Toothed pieces keep the two lower arms of a scissor jack moving as mirror images, and the two upper ones likewise, so the plate on top stays level. The arms turn on ground 13.97 mm pins, 50 mm apart, and each piece is held to its arm by a 5 mm dowel, 12 mm from the pin. With the jack down, the dowel stands 18° to one side of the line between the pins; with it up, 5.5° to the other. At worst each mesh passes 690 N. One piece has to serve everywhere: it goes in either way up and meshes with another of its kind. Away from the teeth it must stay within 20 mm of the pin. It gets little grease and some dust, and play shows as a rocking plate. Sixteen a year.

Pins 50 mm apart need a pitch radius of 25 mm: module 2.5, as if on a 20-tooth gear. The arms swing 23.5°, about 1.3 pitches, so five teeth are enough and the back is a plain 16 mm radius.

The dowel hole lies a quarter pitch, 4.5°, off the middle tooth. Turn one piece over and the two offsets add up to half a pitch, so a tooth meets a gap and one drawing does for all.

At 5 mm thick the root sees 690 / (5 × 2.5 × 0.32) = 172 MPa. The flanks see about 1,120 MPa, which soft steel wouldn't stand, so it is 42CrMo4 with induction-hardened teeth. They are hobbed on the reamed bore and thinned by only 0.04 mm for backlash; the bore is ground after hardening. The dowel carries 690 × 25 / 12 = 1,440 N, or 73 MPa in shear.

The model, in CadQuery:

```python
"""Jack sector. Its dowel stands a quarter pitch off the middle tooth, so it meshes with its like, turned over.
Each mesh passes 690 N at worst: 1120 MPa on the hardened flanks, and 172 at the root."""

import math
import cadquery as cq

PRESS = 0.02
JACK_TEETH = 20
JACK_MODULE = 2.5
PIVOT_D = 14
JACK_FACE, JACK_SECTOR_R, TOOTH_PLAY, JACK_DOWEL, JACK_DOWEL_R = 5, 16, 0.04, (5, 8), 12  # a cut sector inside each flange of an arm
JACK_PITCH = 360 / JACK_TEETH


def polar(r, degrees):
    return r * math.cos(math.radians(degrees)), r * math.sin(math.radians(degrees))


def tooth_edges(profile, module, count, angles, thin):
    """Involute teeth of 20 degrees at these angles, with the root between them; thin is taken off each tooth's thickness, for backlash."""
    pitch = module * count / 2
    base, root, tip = pitch * math.cos(math.radians(20)), pitch - 1.25 * module, pitch + module

    def involute(r):
        return math.degrees(math.sqrt(max((r / base) ** 2 - 1, 0)) - math.acos(min(base / r, 1)))

    def half(r):
        return math.degrees((math.pi * module / 2 - thin) / (2 * pitch)) + involute(pitch) - involute(r)

    for a in angles:
        up, down = ([polar(r, a + side * half(r)) for r in (root, base, (base + tip) / 2, tip)] for side in (-1, 1))
        profile = (
            profile.lineTo(*up[0])
            .lineTo(*up[1])
            .threePointArc(up[2], up[3])
            .lineTo(*down[3])
            .threePointArc(down[2], down[1])
            .lineTo(*down[0])
        )
    return profile


JACK_ANGLES = [k * JACK_PITCH for k in range(-2, 3)]

r = JACK_SECTOR_R
teeth = tooth_edges(cq.Workplane("XY").moveTo(0, -r), JACK_MODULE, JACK_TEETH, JACK_ANGLES, TOOTH_PLAY)

result = (
    teeth.lineTo(0, r)
    .threePointArc((-r, 0), (0, -r))
    .close()
    .extrude(JACK_FACE / 2, both=True)
    .faces(">Z")
    .workplane(origin=(0, 0, 0))
    .pushPoints([(0, 0)])
    .hole(PIVOT_D)
    .pushPoints([polar(JACK_DOWEL_R, -JACK_PITCH / 4)])
    .hole(JACK_DOWEL[0] - PRESS)
)
```
